A flat lid, 368 mm wide, closes an outdoor plastic shell, and at one end this part ties it to the shell's 3.2 mm end wall with screws driven from outside. From the lid's underside, the shell's centreline and one long edge: two M6 screws come through the lid 245 mm from the centreline, at 145.5 and 305.5 mm from the edge; the wall's inner face starts 259 mm from the centreline, leans inward by 5° and has M4 screws 14 mm down, at 93 and 314 mm; and 26 mm down the shell is open from 27 to 344 mm. Wind suction lifts this end with 190 N, the lid must not be fixable when turned round, and 200 are made a year.

One bend in 2 mm aluminium 5052-H32 joins the two screw directions, so the part is laser cut and folded without a tool. One leg lies under the lid with two 6.6 mm holes. The other runs 26 mm down the end wall at the wall's own 5°, so it bears flat.

Nobody can reach inside once the lid is on. The wall leg therefore has 5.4 mm holes for M4 clinch nuts.

The lift acts about 12 mm from the wall leg. It comes in at the two M6 screws, not evenly over the 281 mm length. Even if one screw took it all and bent only 30 mm of the sheet, that would be 190 × 12 / 20 mm³ = 114 MPa. 5052-H32 yields at about 160 MPa, so 2 mm is enough.

The ends differ on purpose: 48 mm past one nut and 12 mm past the other. Turned round and shifted by 39 mm, the lid's nuts would meet the wall's holes. The long end would then have to reach 362 mm, and the shell's wall stops it.

CAD program (build123d, mm):

```python
"""Lid angle. The near end's, at -X. Z runs down from the lid's underside, so the part is drawn upside down."""

from math import cos, radians, tan
from build123d import *

SHELL_W = 368
WALL = 3.2  # what 5 mm sheet thins to
TUB_L = 525
END_DRAFT = 5
END_HOLE_Y = (93, 314)
END_HOLE_Z = (14, 56)
CLEAR = {2.5: 2.7, 3: 3.4, 4: 4.5, 6: 6.6, 12: 12.3}  # clearance holes by thread
SHEET_T = 2
BEND_R = 2
PANEL_W = 285
PANEL_Y = SHELL_W - PANEL_W / 2
PANEL_SCREW_X, PANEL_SCREW_Y = 245, 80
ANGLE_START, ANGLE_DROP, ANGLE_OVER, CLINCH_D = 230, 26, (48, 12), 5.4  # angles that hold the top plate; their long ends keep it from going on turned round


def end_x(z, inset=0):
    """X of a shell's end wall at depth z."""
    return TUB_L / 2 - z * tan(radians(END_DRAFT)) - inset / cos(radians(END_DRAFT))


def grid(pitch, centre=(0, 0)):
    """The four corners of a hole pattern."""
    return [(centre[0] + i * pitch[0] / 2, centre[1] + j * pitch[1] / 2) for i in (-1, 1) for j in (-1, 1)]


def shell_end(side, y, z, inset=0):
    """A place on a shell's end wall, Z pointing out."""
    return Pos(side * end_x(z, inset), y, z) * Rot(0, side * (90 - END_DRAFT), 0)


PANEL_HOLES = grid((2 * PANEL_SCREW_X, 2 * PANEL_SCREW_Y), (0, PANEL_Y))
HALF_T = SHEET_T / 2
ANGLE_LINE = [(ANGLE_START, HALF_T), (end_x(HALF_T, WALL + HALF_T), HALF_T), (end_x(ANGLE_DROP, WALL + HALF_T), ANGLE_DROP)]
ANGLE_Y = (END_HOLE_Y[0] - ANGLE_OVER[0], END_HOLE_Y[1] + ANGLE_OVER[1])
ANGLE_HOLES = [(x, y) for x, y in PANEL_HOLES if x > 0]
ANGLE_NUTS = [shell_end(1, y, END_HOLE_Z[0]) * Pos(0, 0, -WALL - HALF_T) for y in END_HOLE_Y]


def bent_section(line, thickness, radius):
    """The section of a sheet whose middle follows line, with its bend radii."""
    points = [Vector(*point) for point in line]
    ways = [(b - a).normalized() for a, b in zip(points, points[1:])]
    turns = list(zip([ways[0], *ways], [*ways, ways[-1]]))
    offsets = [Vector(-a.Y - b.Y, a.X + b.X) * (thickness / 2 / (1 + a.dot(b))) for a, b in turns]
    with BuildSketch() as sketch:
        Polygon(*[point - offset for point, offset in zip(points, offsets)], *[point + offset for point, offset in zip(points, offsets)][::-1], align=None)
        for point, offset, (a, b) in list(zip(points, offsets, turns))[1:-1]:
            inward = offset if a.cross(b).Z > 0 else -offset
            fillet(sketch.vertices().sort_by_distance(point - inward)[0], radius + thickness)
            fillet(sketch.vertices().sort_by_distance(point + inward)[0], radius)
    return sketch.sketch


def bent_strip(line, y0, y1, thickness=SHEET_T, radius=BEND_R):
    """That section, drawn in X and Z, from y0 to y1."""
    with BuildPart() as part:
        extrude(Plane.XZ.offset(-y0) * bent_section(line, thickness, radius), y1 - y0, dir=(0, 1, 0))
    return part.part


def make_far_lid_angle():
    """Holds the top plate from the shell's end holes."""
    with BuildPart() as part:
        add(bent_strip(ANGLE_LINE, *ANGLE_Y))
        with Locations(*ANGLE_HOLES):
            Hole(CLEAR[6] / 2, SHEET_T + 1)
        with Locations(*ANGLE_NUTS):
            Hole(CLINCH_D / 2, SHEET_T + 1)
    return part.part


with BuildPart() as part:
    add(make_far_lid_angle())
    mirror(about=Plane.YZ, mode=Mode.REPLACE)

result = part.part
```
